Needed: the bare handle of a bench cutter, between a steel block and a rubber grip, 1,500 a year. The datum is the floor of the block's socket.

- Socket: 21 mm bore, 23 mm deep. The handle must sit tight in it, without rattle.
- A 5 mm spring pin crosses the socket 13 mm from the floor.
- The grip is a closed rubber sleeve with a 21 mm bore, 88 mm deep. It is stretched on and starts 47 mm from the floor.
- The hand pushes with 300 N, normally 93.5 mm from the floor, at worst at the grip's far end, 140 mm.
- The part between block and grip stays visible and is handled every day, indoors.
- Keep it light, as a spring has to lift it.

A tube gives the stiffness with little for the spring to lift. Stock 22 × 2 mm precision tube in S235 also stretches the 21 mm grip by 1 mm, enough to hold it.

The first 24 mm are turned to 21.05 mm, a press fit with 0.05 mm of interference in the socket. They are 1 mm longer than the socket is deep, so the tube seats on the floor and not on its shoulder. A 0.5 mm chamfer leads it in, and a 5 mm cross hole takes the pin.

The turned end is the weakest section. At the socket's mouth, a push at the grip's far end makes 300 × 117 = 35 Nm. On 21.05 × 18 mm that is about 82 MPa, far below the steel's 235 MPa.

The tube is 135 mm long, which fills the grip to its end. It is sawn, turned, drilled and given a grey coat. The 23 mm that go into the socket are masked, as even 0.03 mm of paint on each side would more than double the interference.

The part in FreeCAD (millimetres):

```python
"""Handle tube."""

import FreeCAD as App
import Part
from FreeCAD import Vector

TUBE_FROM, TUBE_L, TUBE_D, TUBE_WALL, SOCKET_D = 149, 135, 22, 2, 21  # precision tube
SPIGOT_D, SPIGOT_L, SPIGOT_LEAD = SOCKET_D + 0.05, 24, 0.5  # the tube's turned end is pressed into the socket
CROSS_AT = 162
CROSS_D = 5

wall = [
    Vector(0, TUBE_D / 2 - TUBE_WALL, 0),
    Vector(TUBE_L, TUBE_D / 2 - TUBE_WALL, 0),
    Vector(TUBE_L, TUBE_D / 2, 0),
    Vector(SPIGOT_L, TUBE_D / 2, 0),
    Vector(SPIGOT_L, SPIGOT_D / 2, 0),
    Vector(SPIGOT_LEAD, SPIGOT_D / 2, 0),
    Vector(0, SPIGOT_D / 2 - SPIGOT_LEAD, 0),
]
profile = Part.Face(Part.makePolygon(wall + [wall[0]]))
tube = profile.revolve(Vector(0, 0, 0), Vector(1, 0, 0), 360)

cross_hole = Part.makeCylinder(
    CROSS_D / 2, 2 * TUBE_D, Vector(CROSS_AT - TUBE_FROM, -TUBE_D, 0), Vector(0, 1, 0)
)

result = tube.cut(cross_hole)
Part.show(result)
```
